- Carries the spring plunger that locks an empty folding wheelchair open, by snapping into a seat rail.
- Datum: the plunger's axis, where it crosses the mid-plane of the frame tube; the axis runs straight across the chair.
- Frame tube: 25 mm round, axis 51 mm below the datum, sloping 11 degrees down to the rear. The part is fixed to its inboard flank for good.
- Seat rail: 22 mm round, its near flank 25.2 mm inboard, with an 8.5 mm hole for the pin.
- Plunger: M12 × 1.5 thread, 12 mm long, with an 8 mm pin that stands 6 mm proud of it. It is screwed in from the tube's side and pulled by hand.
- Load: 220 N upward on the pin, if someone lifts the chair by its seat.
- Outdoors; 5,000 a year.

Between the tube's flank, at 12.5 mm, and the rail, at 25.2, there are 12.7 mm. A 12 mm thick block fills that, takes the whole thread and leaves the rail about 0.7 mm. The pin then enters the rail by more than 5 mm.

The shape is a plain length of 12 × 22 mm flat bar, 71 mm long. Its lower end overlaps the tube's flank by some 22 mm for the weld, and its top stands 10 mm above the pin. The 22 mm width leaves 5 mm of metal on either side of the thread. The load is small, so nothing is gained by shaping it further.

It is 6061, to weld to the frame and age with it. The thread is tapped only after that, because welding and quenching would pull it out of line with the rail's hole.

CAD program (CadQuery, mm):

```python
"""Lock lug. Carries the plunger whose pin snaps into the right rail and locks the chair open.

Z is the height above the floor, and the plunger's axis lies at SEATED_Z. X points outboard from the
frame tube's inboard flank, so the brief's datum is at x = 12.5.
"""

from math import cos, radians
import cadquery as cq

LATCH_THREAD = 12
LATCH_THREAD_L = 12
LOCK_LUG_W = 22
LOCK_LUG_Z = (466, 537)
OPEN = 72
FOOT_Z = 374
ARM = 247
SEATED_Z = FOOT_Z + 2 * ARM * cos(radians(OPEN))

lug = (
    cq.Workplane("XY", origin=(-LATCH_THREAD_L / 2, 0, LOCK_LUG_Z[0]))
    .rect(LATCH_THREAD_L, LOCK_LUG_W)
    .extrude(LOCK_LUG_Z[1] - LOCK_LUG_Z[0])
    .edges("|Z")
    .fillet(1)
)

# a thread is plain, at its major diameter
lock_tap = (
    cq.Workplane("YZ", origin=(-LATCH_THREAD_L, 0, SEATED_Z))
    .circle(LATCH_THREAD / 2)
    .extrude(LATCH_THREAD_L)
)

result = lug.cut(lock_tap)
```
